Close the top of the cable box in a palletizing robot's cast base. Measured from the middle of the box's milled top, about 304 by 704 mm, the opening is 224 by 648 mm and its middle lies 12 mm toward the robot along the short side. A foam strip 5 mm thick lies round the opening in a step 3.6 mm deep, which reaches 7 mm beyond the opening. Twelve M6 threads are ready in the box: five at each of ±138 mm across, spaced 169 mm from −338 to +338 mm, and one in the middle of each short side at ±338 mm. The box must be IP67, so allow for a metre of water, 10 kPa, on the lid. It is opened for cable service. 800 a year.

A flat plate is enough, because the sealing step is already in the box. I cut it by laser from 1.9 mm DC01 sheet, 300 by 700 mm with 8 mm corners, so it stays inside the milled face. The twelve holes are 6.6 mm for M6.

Screwed down metal to metal, the lid squeezes the foam from 5 to 3.6 mm, or 28%, whatever the fitter's torque.

Under 10 kPa I treat it as a long strip, free to tilt at its edges, that spans the 238 mm between the outer edges of the step. It sags 3.2 mm and sees 0.01 × 238²/8 ÷ (1.9²/6) = 118 MPa, which this sheet can take. The water also pushes it onto its seal. Edges are broken for the hands that lift it off, and it is painted black.

The model, in CadQuery:

```python
"""Base lid."""

import cadquery as cq

CLEAR = {3: 3.4, 4: 4.5, 5: 5.5, 6: 6.6, 8: 9, 10: 11, 12: 13.5, 14: 15.5, 16: 17.5, 20: 22}
SHEET = 1.9
BOX_LID = (-520, 300, 700)  # place in the base, from the robot's upright turning axis (not used here: the plate is drawn about its own middle); length, width


def grid(xs, ys):
    return [(x, y) for x in xs for y in ys]


LID_HOLES = grid((-138, 138), range(-338, 339, 169)) + grid((0,), (-338, 338))


def plate(size, thickness, *holes, corner=8):
    """A flat plate; holes are (diameter, places)."""
    piece = (
        cq.Workplane("XY")
        .box(*size, thickness, centered=(True, True, False))
        .edges("|Z")
        .fillet(corner)
    )
    for d, places in holes:
        piece = piece.faces(">Z").workplane(origin=(0, 0, 0)).pushPoints(places).hole(d)
    return piece


result = plate(BOX_LID[1:], SHEET, (CLEAR[6], LID_HOLES))
```
